Each folding propeller blade of a heavy drone swings on a steel screw, and needs a bearing there that outlasts the blade.

- Pivot: an 8 mm ground shoulder.
- Blade root: 14 mm thick nylon, moulded round the bearing.
- In the middle of that thickness lies a 5 mm aluminium insert with an 11 mm eye. The bearing must stay fixed in it before and during moulding.
- Pull: 4.8 kN at full speed, across the axis, with some tilting moment from blade lift.
- Motion: up to 260° when folded by hand; small swings in flight.
- No lubrication; rain and dust.
- Washers lie against both faces of the root, so nothing may stand proud.
- Quantity: 960 a year.

Length matters most. A bearing only as long as the 5 mm insert would see 4,800 / (8 × 5) = 120 MPa on average. Run through the whole 14 mm root, it sees 43 MPa and has a longer base against the tilting moment. Edge pressure will be higher than the average and needs a wear test.

Phosphor bronze suits slow swinging under high pressure against steel. Here it runs dry, which that test must cover. The bush is turned from bar.

The outside is 11.04 mm, 0.04 over the eye, so it stays pressed in while the nylon is moulded round it. The outer edges have 0.3 mm chamfers to start the press. The bore must measure 8.03 mm once the bush is pressed in: enough play to swing, too little to rattle. That leaves a 1.5 mm wall, backed by metal and nylon all round.

A bush turned to 8.03 mm from the start would miss that bore: the press closes it by about 0.02 mm inside the insert, so 8.03 mm would shrink to about 8.01 mm and lose most of the play. The loose bush is therefore turned to 7.9 mm, as modelled, and reamed to 8.03 mm after the blade is moulded.

The model, in build123d:

```python
"""Blade bush."""

from functools import cache
from build123d import *

PIVOT_D = 8
BLADE_ROOT_T = 14
TANG_EYE = 11
BUSH_GRIP, BUSH_PLAY = 0.04, 0.03  # bronze bushes in their eyes and on their screws
BUSH_STOCK = 0.13  # left in the bore, and reamed out once the blade is moulded


def pressed_bush(eye, length):
    with BuildPart() as bush:
        Cylinder((eye + BUSH_GRIP) / 2, length)
        chamfer(bush.edges().filter_by(GeomType.CIRCLE), 0.3)
        Cylinder((PIVOT_D + BUSH_PLAY - BUSH_STOCK) / 2, length, mode=Mode.SUBTRACT)
    return bush.part


@cache
def make_blade_bush():
    return pressed_bush(TANG_EYE, BLADE_ROOT_T)


result = make_blade_bush()
```
